This is the lower half of a clamp on the back of a therapy glove, where an air tube feeds a bellows. Measure from the air axis, X toward the fingertip.

- A cap closes on it in the plane of the axis, with two 2 x 10 thread-forming screws at X 0, Y ±7.5, their heads seated 4.5 mm above the axis.
- The air fitting is 9.3 mm across from X -3.4 to 3.4, with a 14 mm flange from X 2.3 to 3.4.
- The bellows' neck, 14.4 mm across, runs from X 3.5 to 10, where the folds begin. Its 15.4 mm rim lies from X 7.4 to 8.6. The neck seals on a bead from X 8.4 to 10 and must be held round there.
- A 6 mm tube leaves backward over an 8 mm barb and must not pull off.
- The bellows pushes back with 25 N and pulls forward with 13 N.
- Below is 2 mm cloth on a nearly flat hand, about 100 mm in radius.
- The next clamp's axis is 25 mm to the side.
- 25,000 a year.

The rim sets the height. It reaches 7.7 mm below the axis; with 0.5 mm of clearance and a 1.2 mm floor, the sole lies at 9.4 mm. The sole is hollowed to 100 mm radius to sit on the hand.

I mould it in ABS as an open tray, 20 x 23 mm, with 1.2 mm walls and 1 degree of draft. The front wall has a 14.4 mm half-seat that holds the neck on its bead, and the rim catches behind it when the bellows pulls. Two 1 mm ribs cradle the fitting, and the front one backs its flange against the 25 N push. The rear wall pinches the tube in a 5.8 mm seat.

It is sewn to the cloth through four 1.4 mm holes, 14.8 mm apart lengthwise, so the push lifts one pair with 25 x 9.4 / 14.8 = 16 N. The holes are countersunk inside. The screws bite 5.5 mm into pilot holes 8.2 mm deep. Blocks run solid into the side walls would put 3.1 mm of ABS outside each hole, against 1.2 mm in the walls, and leave sink marks on both sides. So a slot down to the floor, from Y 9.5 to 10.3 on each side, parts block from wall; it leaves 1.15 mm round the hole. Draft narrows the slot from 0.8 mm at the top to 0.6 mm at the floor, and the steel that forms it is joined to the core at both ends. The blocks and the ribs between them stand on the floor alone: with the whole 25 N on them at the axis, 8.5 mm up, the two blocks bend at 9 MPa. The floor is weaker: it takes half the moment before them and half behind, 25 x 8.5 / 2 = 106 N mm on a section of 20 x 1.2 mm, and bends at 22 MPa. ABS yields near 40 MPa.

CAD program (build123d, mm):

```python
"""Root bracket base."""

import math
from build123d import *

DRAFT = 1
WIDE_BORE = 12
NARROW_BORE = 8
NECK_WALL = 1.2
WIDE_NECK_D, NARROW_NECK_D = WIDE_BORE + 2 * NECK_WALL, NARROW_BORE + 2 * NECK_WALL
BRACKET_BACK = 10
BRACKET_WALL = 1.2
BASE_R = 1.8
BRACKETS = {
    "Root bracket": (10, 20, 23, 7.5, 9.4, 100),
    "Bracket": (10, 20, 23, 7.5, 9.8, 24),
    "Tip bracket": (6, 20, 23, 7.5, 6.9, 24),
    "Thumb bracket": (7, 27, 30, 11, 8.3, 30),
}
CRADLE_D, GROOVE_D, GROOVE_W, RIB_T = 9.5, 10.9, 2.2, 1
TUBE_SEAT_D = 5.8  # squeezes a tube's wall by a fifth behind the crest of its barb, and so takes a pull on the lead
STITCH_D, STITCH_SINK_D, STITCH_Y, STITCH_INSET = 1.4, 2.1, 4.5, 2.6
SCREW_D = 2
PILOT_D = 1.6
PILOT_L = 6
SHOULDER_X = 3.4
WIDE_FLANGE_X = 2.3


def cradle(kind):
    """The seats of the fitting's shoulders and flange, and of the necks. A root bracket grips the tube behind, and a tip bracket is shut in front."""
    middle, end = SHOULDER_X + 0.1, BRACKET_BACK + 1
    seats = [(CRADLE_D, -middle, middle), (TUBE_SEAT_D if kind == "Root bracket" else NARROW_NECK_D, -end, -middle)]
    seats.append((WIDE_NECK_D, WIDE_FLANGE_X - 0.1, end) if BRACKETS[kind][0] == BRACKET_BACK else (GROOVE_D, -GROOVE_W / 2, GROOVE_W / 2))
    return [Solid.make_cylinder(diameter / 2, x1 - x0, Plane.YZ.offset(x0)) for diameter, x0, x1 in seats]


def base_form(kind, wall=0.0):
    """The base's outside, hollowed below to sit on the digit; or with wall the room over its floor."""
    front, _, width, _, height, sole = BRACKETS[kind]
    with BuildPart() as form:
        with BuildSketch():
            with Locations(((front - BRACKET_BACK) / 2, 0)):
                RectangleRounded(front + BRACKET_BACK - 2 * wall, width - 2 * wall, BASE_R - wall)
        extrude(amount=-2 * height, taper=DRAFT)
        with BuildSketch(Plane.YZ):
            with Locations((0, -height - sole)):
                Circle(sole + wall)
        extrude(amount=2 * BRACKET_BACK, both=True, mode=Mode.SUBTRACT)
    return form.part


kind = "Root bracket"

front, _, width, screw_y, height, sole = BRACKETS[kind]
floor = math.sqrt((sole + BRACKET_WALL) ** 2 - STITCH_Y**2) - sole - height
with BuildPart() as cores:
    with BuildSketch():
        Rectangle(2 * BRACKET_BACK + 4, width + 4)
        Rectangle(GROOVE_W + 2 * RIB_T, width + 4, mode=Mode.SUBTRACT)
        Rectangle(GROOVE_W, 2 * (screw_y - SCREW_D))
    extrude(amount=-2 * height, taper=DRAFT / 2)
    # A slot parts each screw's block from the side wall, which would sink beside it
    with BuildSketch():
        with GridLocations(0, 2 * screw_y + 3 * SCREW_D, 1, 2):
            Rectangle(GROOVE_W + 4 * RIB_T, SCREW_D)
    extrude(amount=-2 * height, taper=DRAFT / 2)
    add(base_form(kind, BRACKET_WALL), mode=Mode.INTERSECT)
with BuildPart() as base:
    add(base_form(kind))
    add(cores.part, mode=Mode.SUBTRACT)
    add(cradle(kind), mode=Mode.SUBTRACT)
    with BuildSketch():
        with GridLocations(0, 2 * screw_y, 1, 2):
            Circle(PILOT_D / 2 + 0.05)
    extrude(amount=-max(PILOT_L, height - BRACKET_WALL), taper=DRAFT * 0.6, mode=Mode.SUBTRACT)
    with Locations([(x, y, floor + 0.3) for x in (STITCH_INSET - BRACKET_BACK, front - STITCH_INSET) for y in (-STITCH_Y, STITCH_Y)]):
        CounterSinkHole(STITCH_D / 2, STITCH_SINK_D / 2, 2 * BRACKET_WALL, 50)

result = base.part
```
